Needed: the first gear of a robot's wheel drive, 300 a year. It sits on the motor's shaft and turns a larger gear in a greased case.

Datum: z along the motor shaft, from the gearbox joint.

- The shaft is 8 mm in diameter and ends at z = 11.5. It has a 2 x 2 x 8 mm key, centred at z = 6 and sunk 1.2 mm into the shaft.
- The mating gear has 90 teeth of module 1 and is 8 mm wide, from z = 2 to 10. The centres are 54 mm apart.
- The motor is fitted with the gear already on it, through a 24 mm hole.
- Torque is 0.56 N m continuous and 1 N m peak, reversing, at 3,440 rpm.
- It must go onto the finished motor without pressing on the motor's bearings.

The centre distance settles the tooth count: 2 × 54/1 − 90 = 18. The outside diameter is then 20 mm, which leaves 2 mm all round in the motor's hole.

This gear turns fastest and each of its teeth meets the load most often, so it is case-hardened 16MnCr5: hard flanks over a tough core. Strength is no problem. At 1 N m the teeth carry 1,000/9 = 111 N, about 45 MPa at the root.

It is 10 mm long, from z = 1 to 11, and covers the mating gear by 1 mm at each end, so small errors in axial position cost no tooth width.

The bore is ground after hardening to slide onto the shaft. Retaining compound holds it in place and the key takes the torque. The keyway lies under a tooth, where about 2.6 mm of steel remains to the nearest root.

The part in CadQuery (millimetres):

```python
"""Motor pinion."""

import math
import cadquery as cq

SIDES = LEFT, RIGHT = (-1, 1)


def polar(radius, angle):
    return radius * math.cos(math.radians(angle)), radius * math.sin(math.radians(angle))


FAST_MODULE = 1
FAST_TEETH = (18, 90)
BACKLASH = 0.08
CAVITY = 25
FAST_GEAR_AT = 2
FAST_GEAR_W = 8
KEYS = {"pinion": (2, 8, 1.2)}  # DIN 6885: width, length, depth in the shaft
MOTOR_SHAFT = 8


def shaft(diameter, start, end, bore, lead):
    """A bored cylinder with a lead-in on each edge."""
    r, inner = diameter / 2, bore / 2
    profile = [
        (r - lead, start),
        (r, start + lead),
        (r, end - lead),
        (r - lead, end),
        (inner + lead, end),
        (inner, end - lead),
        (inner, start + lead),
        (inner + lead, start),
    ]
    return cq.Workplane("XZ").polyline(profile).close().revolve(360, (0, 0, 0), (0, 1, 0))


def tooth_ring(module, count):
    """The outline of a spur gear with 20 degree involute flanks and a tooth on +x."""
    pitch = module * count / 2
    base, tip, root = pitch * math.cos(math.radians(20)), pitch + module + 0.2, pitch - 1.25 * module
    foot = max(base, root)

    def involute(r):
        a = math.acos(base / r)
        return math.degrees(math.tan(a) - a)

    def half(r):
        return 90 / count - math.degrees(BACKLASH / 2 / pitch) + involute(pitch) - involute(max(r, base))

    def at(r, s, k):
        return polar(r, 360 * k / count + s * half(r))

    ring = cq.Workplane("XY").moveTo(*at(root, LEFT, 0))
    for k in range(count):
        if k > 0:
            ring = ring.lineTo(*at(root, LEFT, k))
        if foot > root:
            ring = ring.lineTo(*at(foot, LEFT, k))
        ring = (
            ring.threePointArc(at((foot + tip) / 2, LEFT, k), at(tip, LEFT, k))
            .lineTo(*at(tip, RIGHT, k))
            .threePointArc(at((foot + tip) / 2, RIGHT, k), at(foot, RIGHT, k))
        )
        if foot > root:
            ring = ring.lineTo(*at(root, RIGHT, k))
    return ring.close()


def keyway_top(key, bore):
    return bore / 2 + KEYS[key][0] - KEYS[key][2] + 0.2


FAST_GEAR_END = FAST_GEAR_AT + FAST_GEAR_W
PINION_BORE = MOTOR_SHAFT + 0.02  # it slides onto its key, with retaining compound

blank = shaft(FAST_MODULE * (FAST_TEETH[0] + 2), FAST_GEAR_AT - 1, FAST_GEAR_END + 1, PINION_BORE, 0.3)
teeth = tooth_ring(FAST_MODULE, FAST_TEETH[0]).extrude(CAVITY)
keyway = cq.Workplane("XY").box(
    keyway_top("pinion", MOTOR_SHAFT), KEYS["pinion"][0], CAVITY, centered=(False, True, False)
)

result = blank.intersect(teeth).cut(keyway)
```
